This arm link turns on a vertical joint and carries the drive of a horizontal one, with up to 70 N m in bending or twist; 60 a year. From the point where the two axes cross, the lower joint offers a 72 mm round hub from 85 to 73.5 mm below, tapering to 61 mm across at 68 mm, with six radial M4 threads at 79 mm, and an 80 mm rim under it. The upper drive has an 80 mm flange that rests on a face 10 mm in front of the vertical axis, eight M3 screws on 72 mm and a 66 mm body; with its electronics it reaches 65 mm behind that face and needs some room for plugs, while the next link swings 130 degrees either way from upright: its round end stays in front of the face, but from 58 to 92 mm out it widens backward into a 66 mm tube in line with the vertical axis. Leads pass inside from hub to drive with a loop of slack 34 mm across, and dust and drips must stay out; hub and flange are bedded in non-setting sealant.

The link is a closed elbow with a room inside that is wider than its openings. A cutter can't reach that from the ends, so I cast it in A356 round a sand core, treat it to T6 and machine only the seats.

A barrel 80 mm across and 74 mm long takes the drive. Its wall is about 4 mm. Only the first 11 mm are bored to 66 mm to guide the drive; behind that the cored room opens to 72 mm, so leads can pass beside the electronics. The domed end closes it without a lid or seal.

The neck blends from the round socket into the barrel, with walls of about 3.7 mm, and 2.9 mm where the socket's bore ends. At its narrowest it is roughly 61 by 70 mm, where 70 N m gives about 7 MPa. Casting, not strength, sets the wall. The lead's loop lies in this neck.

Below, a 72 mm socket slips over the hub. Six countersunk radial screws hold it and leave nothing standing out.

The model, in CadQuery:

```python
"""Shoulder. The origin is where the two axes cross; x points up the vertical axis, and y runs along the horizontal one, from the drive's face into the barrel."""

import math
import cadquery as cq

LEAD_IN = 0.4
PITCH = {2: 0.4, 2.5: 0.45, 3: 0.5, 4: 0.7, 5: 0.8, 6: 1, 8: 1.25}
CLEAR = {2: 2.4, 2.5: 2.9, 3: 3.4, 4: 4.5, 5: 5.5, 6: 6.6}
SUNK_HEAD = 2.24  # ISO 10642: head over thread diameter
WALL = 3.5
J1_FACE = 92
FLANGE_T, FLANGE_THREAD_L, SEAM_GAP, SEAT_DEPTH, HUB_LIP = 5, 7.5, 0.5, 11, 1.5
SEAM_Z = FLANGE_T + SEAM_GAP
SHOULDER_ROWS = [(-90, -40, 40, 40, 2), (-76, -40, 40, 40, 2), (-66, -36, 41, 36, 2), (-58, -29, 43, 34, 2), (-50, -19, 47, 34, 2.2),
                 (-41, -9, 52, 35, 2.5), (-28, -8, 57, 37, 2.8), (-14, -8, 60, 38, 3), (0, -8, 60, 39, 3)]
OUTPUT_PROUD = 3.5

# The size 17 joint. Its z runs toward the output, from the face of the link that its housing is screwed to.
link_d, seat_d = 80, 66
flange_pcd, flange_screw = 72, 3
gear_d, gear_z = 60, -14
spline_t = 22.5  # the circular spline with its case
bearing_t = 8
screws = 8  # in the flange and in the output
mouth_y = -10  # where a pitch joint lies across the arm
barrel_l, barrel_edge = 74, 18

output_z = gear_z + spline_t + bearing_t + OUTPUT_PROUD
hub_d = gear_d + 12
hub_z = SEAM_Z + HUB_LIP
hub_screw = 4
hub_screw_z = hub_z + hub_screw + 2
hub_screw_r = link_d / 2 - 0.3


def turned(points, at):
    """Revolves an outline of (radius, z) about the z of a plane. A third number rounds that corner."""
    outline = cq.Workplane(cq.Plane(at.origin, at.xDir, -at.yDir)).moveTo(*points[0])
    for before, (x, y, *size), after in zip(points, points[1:], [*points[2:], points[0]]):
        if not size:
            outline = outline.lineTo(x, y)
            continue
        p, r = cq.Vector(x, y), size[0]
        u, v = (cq.Vector(*before[:2]) - p).normalized(), (cq.Vector(*after[:2]) - p).normalized()
        half = u.getAngle(v) / 2
        start, end = p + u * (r / math.tan(half)), p + v * (r / math.tan(half))
        middle = p + (u + v).normalized() * (r / math.sin(half) - r)
        outline = outline.lineTo(start.x, start.y).threePointArc((middle.x, middle.y), (end.x, end.y))
    return outline.close().revolve(360, (0, 0, 0), (0, 1, 0))


def between(rows, x):
    """The row at x, on a smooth curve that never overshoots the rows given."""
    rates = [[(q - p) / (b[0] - a[0]) for p, q in zip(a, b)] for a, b in zip(rows, rows[1:])]
    slopes = [rates[0], *([2 * p * q / (p + q) if p * q > 0 else 0 for p, q in zip(a, b)] for a, b in zip(rates, rates[1:])), rates[-1]]
    k = min(max(sum(row[0] <= x for row in rows) - 1, 0), len(rows) - 2)
    h = rows[k + 1][0] - rows[k][0]
    t = (x - rows[k][0]) / h
    return [(1 + 2 * t) * (1 - t) ** 2 * a + t * (1 - t) ** 2 * h * p + t * t * (3 - 2 * t) * b + t * t * (t - 1) * h * q
            for a, b, p, q in zip(rows[k], rows[k + 1], slopes[k], slopes[k + 1])]


def neck(rows, wall=0, limits=None):
    """A smooth body along x through the rows; with a wall, the room inside it."""
    x0, x1 = limits or (rows[0][0], rows[-1][0])
    count, sections = max(round((x1 - x0) / 6), 10), []
    for x in (x0 + (x1 - x0) * k / count for k in range(count + 1)):
        _, near, far, half, n = between(rows, x)
        inset = [wall * math.hypot(1, (b - a) / 4) for a, b in zip(between(rows, x - 2), between(rows, x + 2))]
        near, far, half = near + inset[1], far - inset[2], half - inset[3]
        points = []
        for c, s in ((math.cos(k * math.pi / 12), math.sin(k * math.pi / 12)) for k in range(24)):
            reach = (abs(c) ** n + abs(s) ** n) ** (-1 / n)
            points.append(cq.Vector(x, (near + far) / 2 + (far - near) / 2 * reach * c, half * reach * s))
        edge = cq.Edge.makeSpline(points[6:] + points[:6], periodic=True, parameters=list(range(25)))
        sections.append(cq.Wire.assembleEdges([edge]))
    return cq.Workplane(obj=cq.Solid.makeLoft(sections))


pitch_plane = cq.Plane((0, mouth_y, 0), (-1, 0, 0), (0, -1, 0))
roll_plane = cq.Plane((-J1_FACE, 0, 0), (0, -1, 0), (1, 0, 0))

# Ordered in temper T6, solution-treated and aged before machining

# The long round housing of a pitch joint, on the far side
r = link_d / 2
barrel = turned([(0, 0), (r, 0), (r, 2 - barrel_l, barrel_edge), (r / 3, 0.5 - barrel_l, 4 * r), (0, -barrel_l)], pitch_plane)
link_skin = neck(SHOULDER_ROWS).union(barrel)

# The cored room in a barrel, behind the seat of the joint's housing
r, seat, end = link_d / 2 - WALL, seat_d / 2, WALL - barrel_l
barrel_room = turned([(0, 1), (seat, 1), (seat, -SEAT_DEPTH), (r - 0.5, -SEAT_DEPTH - 4), (r - 0.5, end + 2, barrel_edge - WALL),
                      (r / 3, end + 0.4), (0, end + 0.1)], pitch_plane)

# The way for the cables through the neck, with the room in the barrel
r = link_d / 2 + 0.3
link_room = (
    neck(SHOULDER_ROWS, WALL + 0.2, (-J1_FACE + output_z - 1, -12))
    .cut(turned([(0, -SEAT_DEPTH - 1), (r, -SEAT_DEPTH - 1), (r, 6), (0, 6)], pitch_plane))
    .union(barrel_room)
)

part = link_skin.cut(link_room)

# The end of a link that sits on the hub of a roll joint
part = part.cut(cq.Workplane(roll_plane).workplane(offset=hub_z).rect(2 * link_d, 2 * link_d).extrude(-hub_z))
r = hub_d / 2
part = part.cut(turned([(0, hub_z), (r + LEAD_IN, hub_z), (r, hub_z + LEAD_IN), (r, output_z), (0, output_z)], roll_plane))

d, lift = CLEAR[hub_screw], 1.2
countersink = SUNK_HEAD * hub_screw + 2 * lift
screw_hole = turned([(0, 0), (countersink / 2, 0), (d / 2, (d - countersink) / 2), (d / 2, -8), (0, -8)],
                    cq.Plane((-J1_FACE + hub_screw_z, 0, hub_screw_r + lift), (1, 0, 0), (0, 0, 1)))
for k in range(6):
    part = part.cut(screw_hole.rotate((0, 0, 0), (1, 0, 0), 60 * k))

# The seat of the joint's housing
part = part.cut(turned([(0, 0), (seat + LEAD_IN, 0), (seat, -LEAD_IN), (seat, -SEAT_DEPTH - 3), (0, -SEAT_DEPTH - 3)], pitch_plane))

# Tapped holes, drilled three pitches deeper, with the drill's point
core, floor = (flange_screw - PITCH[flange_screw]) / 2, -FLANGE_THREAD_L - 3 * PITCH[flange_screw]
thread = turned([(0, 0), (flange_screw / 2, 0), (flange_screw / 2, -FLANGE_THREAD_L), (core, -FLANGE_THREAD_L), (core, floor),
                 (0, floor - core * math.tan(math.radians(20)))], cq.Plane.named("XY")).val()
threads = (
    cq.Workplane(pitch_plane)
    .polarArray(flange_pcd / 2, 180 / screws, 360, screws)
    .eachpoint(lambda place: thread.moved(place), useLocalCoordinates=True)
)
result = part.cut(threads)
```
